M4 screws clamp a tray and a small plate to painted 20 x 20 mm steel tubes with a 1.5 mm wall, on a guided cart's rack. Each screw runs right through its tube to a nut on the far side, with up to 3.5 kN of tension. Something inside must keep the tube from collapsing. It is put in by hand from the screw's side after painting, through a hole in the near wall that can be made to suit, and must leave the near face flat. Ten go into each cart, 3,000 a year, for dry indoor use.

A plain sleeve round the screw carries the clamping force straight through the tube. It goes in through the near wall and stands on the inside of the far one, so its length is 20 − 1.5 = 18.5 mm. Its end then lies level with the near face, and the clamped piece rests on both.

The bore is 4.5 mm, clearance for M4. The outside is 8 mm, which keeps the hole in the tube small. At its chamfered end the ring's area is π / 4 × (7.4² − 4.5²) = 27 mm², so 3.5 kN presses it with about 130 MPa. Aluminium 6061-T6 yields at some 275 MPa, turns quickly and needs no plating indoors.

The inner end has a 0.3 mm chamfer outside, to find the hole.

The part in CadQuery (millimetres):

```python
"""Crush sleeve."""

import cadquery as cq

CLEAR = {3: 3.4, 4: 4.5, 5: 5.5, 6: 6.6}  # clearance holes
TUBE = 20
TUBE_WALL = 1.5
SLEEVE_D = 8
SLEEVE_L = TUBE - TUBE_WALL

sleeve = (
    cq.Workplane("XY")
    .circle(SLEEVE_D / 2)
    .extrude(-SLEEVE_L)
    .faces("<Z")
    .edges()
    .chamfer(0.3)
    .faces(">Z")
    .workplane()
    .hole(CLEAR[4])
)

result = sleeve
```
